Each side of a toy cannon's breech ends in a round dark cap that looks like a heavy bolted cover. Children will pick at it and try to twist it.

Seat, measured from its centre in mm:

- Flat floor 34.8 across in the cannon's side, sunk 2 deep along its top and 0.7 along its bottom. About a sixth of its edge, toward the muzzle, is open, and at the lower rear the 0.7 step stands up to 0.9 outside the edge.
- Wall behind it 1.5 thick, with a 3.0 hole at the centre, within reach from inside until the cannon is closed.
- A second hole, 3.3 across, at radius 13.5.

Requirements:

- No fastening visible from outside.
- Withstands 90 N straight outward.
- Cannot turn, and always stands at the same angle.
- 200,000 a year, the same part left and right.

With its screw coming from inside, the cap can be a plain ABS cup: injection moulded with 1.5 mm walls, 2.1 just under the outer step, and parted flat at its rim. It is 34.4 across, leaving 0.2 to most of the recess's wall, so there is little edge to pick at. Over the open sixth, and at the lower rear where the gap widens to 1.1, a fingernail can reach the seam under the rim.

A central boss 5.4 across takes a 2.6 × 8 tapping screw in a 2.15 pilot. Less the wall, the pilot's lead-in and the screw's point, 4.1 mm of full thread engages. Spread over a cylinder of 2.6 × 4.1, or 33 mm², 90 N is 2.7 MPa.

One screw alone would let the cap turn. A 3 mm peg therefore stands 1.5 below the rim at radius 13.5 and enters the second hole, which also fixes the angle.

The outside steps in to a raised ring 11.6 high round a sunk centre at 9.6. Two bars, 18 long, cross the centre and end at 11.3, below the ring, so they give a finger little to pull on.

The model, in FreeCAD:

```python
"""Breech cap."""

import math
import FreeCAD as App
import Part
from FreeCAD import Vector

WALL = 1.5
DRAFT = 1.2
CORE_DRAFT = 0.6
LEAD_IN = 0.3
PILOT_D = 2.15
BOSS_D = 5.4
PEG_D = 3
CAP_KEY = 13.5
CAP = [(17.2, 0), (17, 5.2), (16.3, 5.5), (16.2, 7.2), (11.8, 11.6), (9.6, 11.6), (7.8, 9.6), (0, 9.6)]
CAP_BAR = (18, 1.3, 1.7, 11.3)  # length, width, offset, top


def box(x0, x1, y0, y1, z):
    points = [Vector(x0, y0, z), Vector(x1, y0, z), Vector(x1, y1, z), Vector(x0, y1, z)]
    return Part.makePolygon(points + points[:1])


def pad(x0, x1, y0, y1, start, end, draft=DRAFT, bevel=0):
    """A rectangle drawn up from start to end, narrowing by the draft, with a bevel round its far edge."""
    edge = end - bevel
    by = math.tan(math.radians(draft)) * (edge - start)
    levels = [(start, 0), (edge, by)]
    if bevel:
        levels.append((end, by + bevel))
    wires = [box(x0 + d, x1 - d, y0 + d, y1 - d, z) for z, d in levels]
    return Part.makeLoft(wires, True, True)


def turned(profile, x=0, y=0):
    """A half section (radius, height) revolved about an upright axis."""
    points = [Vector(r, 0, z) for r, z in profile]
    face = Part.Face(Part.makePolygon(points + points[:1]))
    return face.revolve(Vector(0, 0, 0), Vector(0, 0, 1), 360).translated(Vector(x, y, 0))


def post(x, y, d, tip, root, draft=CORE_DRAFT):
    """A round post or pocket, d across at its tip and wider by the draft at its root."""
    return turned([(0, tip), (d / 2, tip), (d / 2 + abs(root - tip) * math.tan(math.radians(draft)), root), (0, root)], x, y)


def pilot(x, y, mouth, floor, d=PILOT_D):
    """The drafted hole of a tapping screw, with a lead-in at its mouth."""
    r, neck = d / 2, mouth + math.copysign(LEAD_IN, floor - mouth)
    return turned([(0, mouth), (r + LEAD_IN, mouth), (r, neck),
                   (r - abs(floor - neck) * math.tan(math.radians(CORE_DRAFT)), floor), (0, floor)], x, y)


def peg(x, y, d, tip, root):
    """A straight peg with a lead-in at its tip."""
    return turned([(0, tip), (d / 2 - LEAD_IN, tip), (d / 2, tip + math.copysign(LEAD_IN, root - tip)),
                   (d / 2, root), (0, root)], x, y)


length, width, offset, top = CAP_BAR
floor = CAP[-1][1]
cap = turned(CAP + [(0, floor - WALL), (CAP[-2][0] + 0.6, floor - WALL), (CAP[-3][0] + 0.6, CAP[-3][1] - WALL),
                    (CAP[4][0] - 0.6, CAP[4][1] - WALL), (CAP[3][0] - WALL, CAP[3][1] - 0.6), (CAP[0][0] - WALL, 0)])

bar = pad(-length / 2, length / 2, -width / 2, width / 2, floor - 0.5, top, bevel=0.3)
cap = cap.multiFuse([bar.translated(Vector(0, y, 0)) for y in (offset, -offset)]).removeSplitter()

cap = cap.fuse(post(0, 0, BOSS_D, 0, floor - 1)).removeSplitter()
cap = cap.cut(pilot(0, 0, 0, floor - WALL))

# key against turning
key = pad(-PEG_D / 2 - 0.1, PEG_D / 2 + 0.1, 0.7 - CAP[0][0], PEG_D / 2 + 0.1 - CAP_KEY, 0, floor, -CORE_DRAFT)
key = key.common(turned([(0, 0)] + CAP))
cap = cap.multiFuse([key, peg(0, -CAP_KEY, PEG_D, -WALL, 0)]).removeSplitter()

result = cap
Part.show(result)
```
